Inside a compressor's electrical box, the rear of the controller's circuit board needs a cover against loose wires and fingers.

Datum: centre of the controller, on the rear face of the 1.5 mm sheet panel that carries it.

- The panel has an opening of 196 × 108 mm and 4 mm holes at 112 mm to each side and 45 mm up and down. Screws of 3.5 mm pass through cover and panel into the front housing; their heads are 6.7 mm wide.
- The board is 184 × 96 mm. Its rear face lies 4.1 mm behind the datum, and leads run round its edge. Keep 20 mm free behind it for components.
- Plugs go in from behind, in a row 36 mm below the centre; with play it takes 150 × 22 mm.
- The cover must be self-extinguishing. The room reaches 40 °C, and the box is warmer.
- Yearly need: 1,500.

A deep tray with a flange does this job, moulded in ABS V0 because it surrounds live electronics. The plug window and the screw holes point along the mould's opening direction, so it needs no slides.

- **Depth.** The tray is 28 mm deep with a 2 mm floor. That leaves 26 − 4.1 = 21.9 mm behind the board.
- **Inside.** It measures 196 × 108 mm at the floor and widens toward the panel. The board has 6 mm all round for its leads.
- **Draft.** All side walls lean 1.5°, inside and out, so the 2 mm wall stays even and the part leaves the mould.
- **Flange.** It is 240 × 122 mm and 2.5 mm thick. The screws stand about 11 mm outside the tray's wall, which leaves room for their heads and a driver.
- **Plug window.** One opening of 150 × 22 mm serves the whole row, so the plugs can be pulled with the cover in place.

The model, in CadQuery:

```python
"""Controller back. The origin is the datum on the panel's rear face; z points to the rear and y points down."""

import math
import cadquery as cq

DRAFT = 1.5
BEZEL_WALL = 2.5
BEZEL_BOSSES = [(u, v) for u in (-112, 112) for v in (-45, 45)]
BOARD_CUTOUT = (196, 108)
PLUG_ROW, PLUG_WINDOW, BACK_H, BACK_WALL, BACK_FLANGE, BOSS_HOLE = 36, (150, 22), 28, 2, (240, 122), 4


def window(w, h, r):
    return cq.Sketch().rect(w, h).vertices().fillet(r)


def drafted(w, h, tip, r):
    """A moulded block along z that has these sizes at its tip and grows toward its root."""
    grow = tip * math.tan(math.radians(DRAFT))
    root_outline = window(w + 2 * grow, h + 2 * grow, r + grow)
    tip_outline = window(w, h, r).moved(cq.Location(cq.Vector(0, 0, tip)))
    return cq.Workplane("XY").placeSketch(root_outline, tip_outline).loft(ruled=True)


def back_outside():
    w, h = (side + 2 * BACK_WALL for side in BOARD_CUTOUT)
    flange = cq.Workplane("XY").placeSketch(window(*BACK_FLANGE, 6)).extrude(BEZEL_WALL)
    return (
        drafted(w, h, BACK_H, 5)
        .faces(">Z").edges().fillet(1.5 * BACK_WALL)
        .union(flange)
        # the corner between the flange and the walls
        .edges(cq.selectors.BoxSelector(
            (-w / 2 - 2, -h / 2 - 2, BEZEL_WALL - 0.1),
            (w / 2 + 2, h / 2 + 2, BEZEL_WALL + 0.1),
        ))
        .fillet(1)
    )


w, h = BOARD_CUTOUT
cavity = drafted(w, h, BACK_H - BACK_WALL, 3).faces(">Z").edges().fillet(BACK_WALL / 2)
plug_window = (
    cq.Workplane("XY", origin=(0, PLUG_ROW, BACK_H - BACK_WALL))
    .placeSketch(window(*PLUG_WINDOW, 2))
    .extrude(BACK_WALL)
)
boss_holes = cq.Workplane("XY").pushPoints(BEZEL_BOSSES).circle(BOSS_HOLE / 2).extrude(BEZEL_WALL)

back = (
    back_outside()
    .cut(cavity)
    .cut(plug_window)  # the plugs go in here
    .cut(boss_holes)
)

result = back
```
